We need 108,000 of these a year: 36 in each chip test socket. Each joins one chip lead to the board and presses on it as a spring. Datum: board's top under the chip's centre; r outward, z up.

The lead's foot ends at r 8.0 and rests on the contact at z 7. A pad pushes it down 0.4 mm, or 0.75 at worst. Wanted: 0.2 to 0.8 N over strokes of 0.23 to 0.57, and 50 milliohm at most.

Neighbours stand 0.5 mm apart. The base's slots are 0.24 wide. The inner slot runs from r 7.4 with its floor at z 4; the main slot, from r 8.4 outward, has its bed at z 2; an upright slot at r 14.98 to 15.42, open at the bottom (z 0.5), must hold the contact fast. At r 13.5 the bed has an opening for a tail, 1 mm long in r at the top and narrowing to 0.6 at the base's bottom. The pad's plate lies at z 9. The board is 1.6 thick, with a 0.6 hole at r 13.5 for soldering. Base and board grow differently up to 105 °C.

At this number the whole spring is best blanked flat from strip, with no bends to vary. Strip of 0.2 mm fits the slot and leaves 0.3 mm to the next contact. Beryllium copper, gold plated, joins spring strength to low resistance: about 21 mm of path at some 0.1 mm² gives 17 milliohm.

A horseshoe with 0.5 mm arms and a bow of 1.9 mm radius packs a long spring into the room. I estimate 0.38 N and 340 MPa at 0.4 mm, so 0.22 to 0.54 N over the strokes given, to be tested. The tip is 0.7 mm long, from r 7.6 to 8.3, to lie under the foot's end.

A 0.4 mm post with a 0.1 mm barb on its inner edge grips the upright slot. Its top, at z 6.5, stands right over the barb and takes the pressing tool, so the spring isn't loaded. The 0.3 mm tail is free for 2 mm above the board and can give with heat.

CAD program (build123d, mm):

```python
"""Outer contact, drawn flat: x is r, heights (z in the brief) run along y, and the strip's thickness lies along the program's z."""

from math import radians, tan
from build123d import *

STRIP_T, ARM_W = 0.2, 0.5
TIP_X, TIP_Z, VALLEY_X, VALLEY_Z = (7.6, 8.3), 7, (8.6, 10.2), 5.5
BOW_X, BOW_Z, BOW_R = 14.8, (3.3, 7.3), 1.9
BAR_X, BAR_Z, NECK_X = 8.5, (2, 2.8), (10.7, 11.5)
POST_X, POST_Z = (15, 15.4), (0.6, 6.5)  # it is pressed home by this post's top, right over the barb
BARB, BARB_Z = 0.1, (1.1, 1.4)
TAIL_ROWS, TAIL_W, TAIL_END = (13.5, 11.5, 9.5), 0.3, -3  # staggered in three rows


def outline(corners):
    """A face from corners (x, y) or (x, y, radius), listed anticlockwise."""
    with BuildSketch() as face:
        Polygon(*[corner[:2] for corner in corners], align=None)
        for x, y, radius in (corner for corner in corners if len(corner) == 3):
            fillet(face.vertices().sort_by_distance((x, y, 0))[0], radius)
    return face.sketch


def contact_corners(row):
    """The blank: bar, tail, barbed post, neck, horseshoe spring and tip."""
    x, (bow_low, bow_top) = TAIL_ROWS[row], BOW_Z
    hump, mitre = VALLEY_X[1] + bow_top - VALLEY_Z, ARM_W * tan(radians(45 / 2))
    (inner, outer), (foot, head) = POST_X, POST_Z
    tail = [(TAIL_W / 2, BAR_Z[0], 0.2), (TAIL_W / 2, TAIL_END, 0.12)]
    return [
        (outer, head), (inner, head), (inner, BAR_Z[1], 0.2), (NECK_X[1], BAR_Z[1], 0.2), (NECK_X[1], bow_low, 0.2),
        (BOW_X, bow_low, BOW_R), (BOW_X, bow_top, BOW_R), (hump, bow_top, 1 + ARM_W), (VALLEY_X[1], VALLEY_Z, 1),
        (VALLEY_X[0], VALLEY_Z, 0.4), (TIP_X[1], TIP_Z, 0.1), (TIP_X[0], TIP_Z, 0.1), (TIP_X[0], VALLEY_Z - ARM_W, 0.3),
        (VALLEY_X[1] + mitre, VALLEY_Z - ARM_W, 1 + ARM_W), (hump + mitre, bow_top - ARM_W, 1),
        (BOW_X - ARM_W, bow_top - ARM_W, BOW_R - ARM_W), (BOW_X - ARM_W, bow_low + ARM_W, BOW_R - ARM_W),
        (NECK_X[0], bow_low + ARM_W, 0.6), (NECK_X[0], BAR_Z[1], 0.3), (BAR_X, BAR_Z[1], 0.1), (BAR_X, BAR_Z[0], 0.1),
        *[(x - half, *rest) for half, *rest in tail], *[(x + half, *rest) for half, *rest in tail[::-1]],
        (inner, BAR_Z[0], 0.1), (inner, BARB_Z[1]), (inner - BARB, BARB_Z[1]), (inner - BARB, BARB_Z[0]), (inner + BARB, foot, 0.1),
        (outer, foot, 0.1),
    ]


row = 0

with BuildPart() as contact:
    with BuildSketch():
        add(outline(contact_corners(row)))
    extrude(amount=STRIP_T / 2, both=True)

result = contact.part
```
